This part backs the service opening of a stainless cabinet, so that a removable panel can seal and be screwed down.

- Datum: the lower left corner of the opening, which is 574 mm wide and 383 mm high in a 2 mm wall.
- The panel is 564 x 373 mm, centred in the opening. A 2 mm foam gasket, 16 mm wide, runs round its edge behind it.
- Panel fixings lie 13 mm inside the opening's edge, at the corners and the middle of each side. The two upper corners hang on M4 studs welded to this part; the other six take M5 screws.
- A control box, 450 x 271 mm end-on, must pass when the panel is off.
- Wet wiping outside; the panel comes off for service many times.
- 50 a year.

A flat frame does the whole job: it laps behind the wall, where it is welded, and shows a ledge inside the opening for the gasket. I laser-cut it from 3 mm stainless 304, so it welds to the cabinet and needs no folding.

The lap is 14 mm. The ledge is 21 mm: 5 mm of gap round the panel plus the gasket's 16 mm. That makes the frame 602 x 411 mm outside and leaves 532 x 341 mm clear, enough for the control box.

Six 6.4 mm holes take pressed-in M5 nuts, of the hardened kind for stainless sheet. They have no more turns than a thread cut in the 3 mm sheet, fewer than four, but that thread would be soft and wear with repeated service. The two upper corners stay unpierced for the welded studs. All corners have a 1 mm radius. Laser cutting leaves sharp edges, and hands reach past the inner ones at every service, so the frame's inner and outer edges are broken by 0.3 mm on both faces before it is welded in. The gasket still lies on 15.7 of its 16 mm. The six holes keep their square edges, which the pressed-in nuts need for their grip.

The model, in FreeCAD:

```python
"""Far rebate, behind the cabinet's far wall. The opening's lower left corner, seen from inside the cabinet, is at x = 48, y = 177; z = 0 is the face against the wall."""

import FreeCAD as App
import Part
from FreeCAD import Vector

EDGE_BREAK = 0.3  # on the frame's cut edges
CAB_LENGTH = 670
CAB_BOTTOM = 118
SURROUND = 48
SURROUND_SILL = 59
REBATE = 3
REBATE_LAP = 14
REBATE_LEDGE = 21
PANEL_FIXING = 13
CLINCH_HOLE = 6.4
HATCH_TOP = 560  # the far wall's opening ends here, under a fixed strip for the controls


def hatch(inset):
    """The edge of the far wall's opening, moved inward."""
    left, right, sill, top = SURROUND + inset, CAB_LENGTH - SURROUND - inset, CAB_BOTTOM + SURROUND_SILL + inset, HATCH_TOP - inset
    return [(left, sill), (right, sill), (right, top), (left, top)]


def hatch_screws():
    corners = hatch(PANEL_FIXING)
    return corners[:2] + [tuple((p + q) / 2 for p, q in zip(corners[k - 1], corners[k])) for k in range(4)]


def block(corners):
    (left, sill), (right, top) = corners[0], corners[2]
    return Part.makeBox(right - left, top - sill, REBATE, Vector(left, sill, 0))


frame = block(hatch(-REBATE_LAP)).cut(block(hatch(REBATE_LEDGE))).Solids[0]
frame = frame.makeFillet(1, [e for e in frame.Edges if e.BoundBox.ZLength > REBATE / 2])
frame = frame.makeChamfer(EDGE_BREAK, [e for e in frame.Edges if e.BoundBox.ZLength < REBATE / 2])  # before the holes, which stay square-edged for the clinch nuts

holes = [Part.makeCylinder(CLINCH_HOLE / 2, REBATE + 2, Vector(x, y, -1)) for x, y in hatch_screws()]
result = frame.cut(holes)
Part.show(result)
```
